- Carries a sliding battery pack of 38 kg in the open middle bay of a low vehicle hull.
- Datum: the rear bulkhead's face, the hull's centre line and the shop floor.
- The front bulkhead's face is 302 mm ahead of the rear one. The steel side plates' inner faces are 207 mm to each side of the centre line.
- The top face must be 42 mm above the shop floor, and nothing may hang below 34 mm, bolt ends included.
- The pack slides in from the right on two nylon strips, 25 mm wide and 410 mm long, 60 and 282 mm from the rear bulkhead.
- Two M6 bolts hold the pack, put in from above. They stand 282 mm from the rear bulkhead, 150 and 182 mm right of the centre line. There is no access from below.
- 60 a year, indoors.

Only 8 mm of height is available for sheet, thread and bolt end, so ribs and folded edges are out. A flat S235 plate of 3.04 mm, welded to both bulkheads and both sides, does the job.

The strips put the load close to the bulkheads. The worst moment is about 168 N x 60 mm = 10 N m on 638 mm³, or 16 MPa, which leaves room for jolts.

The plate is 302 x 413.9 mm, laser-cut to fill the bay, and it helps to hold the hull square. Two 8.7 mm holes take M6 clinch nuts from beneath, because nobody can hold a loose nut there and 3 mm of sheet gives too little thread. The nuts are 4 mm high, which keeps them above the 34 mm line. Cut edges are broken by 0.3 mm, and the plate is coated with the hull.

The model, in build123d:

```python
"""Battery floor.

x runs forward from 130 mm ahead of the rear bulkhead's face, y to the left from the hull's centre line,
and z up from the plate's top face, which lies 42 mm above the shop floor.
"""

from types import SimpleNamespace
from build123d import *

BODY_T = 3.04
CLINCH = {3: SimpleNamespace(hole=4.2, d=6.3, h=1.5), 4: SimpleNamespace(hole=5.4, d=7.9, h=2), 6: SimpleNamespace(hole=8.7, d=11, h=4)}  # self-clinching nuts
EDGE_BREAK = 0.3  # on the cut edges of what is too long for the tumbler
HULL_Y = 210
HULL_IN = HULL_Y - BODY_T
BAY_X = (-130, 172)
GLIDE_X = (-70, 152)
PACK_BOLTS = [(GLIDE_X[1], -150), (GLIDE_X[1], -182)]


def discs(d, points):
    with BuildSketch() as holes:
        with Locations(*points):
            Circle(d / 2)
    return holes.sketch


def break_edges(sheet, t, edge, dress=chamfer):
    """Breaks a sheet's cut edges on both faces; with no edge it stays as the laser leaves it. Holes for screws and clinch nuts stay square."""
    sides = {}
    for face in sheet.faces():
        for rim in face.edges():
            sides.setdefault(rim, []).append(face)
    sharp = [rim for rim, faces in sides.items() if faces[0].normal_at(rim @ 0.5).dot(faces[-1].normal_at(rim @ 0.5)) < 0.5]
    if edge:
        dress([rim for rim in sharp if (rim.radius > 10 if rim.is_closed else rim.length > 2 * t or rim.geom_type == GeomType.CIRCLE)], edge)


edge = EDGE_BREAK

with BuildPart() as floor:
    with BuildSketch():
        with Locations((BAY_X[0], 0)):
            Rectangle(BAY_X[1] - BAY_X[0], 2 * HULL_IN, align=(Align.MIN, Align.CENTER))
        add(discs(CLINCH[6].hole, PACK_BOLTS), mode=Mode.SUBTRACT)
    extrude(amount=-BODY_T)
    break_edges(floor, BODY_T, edge)

result = floor.part
```
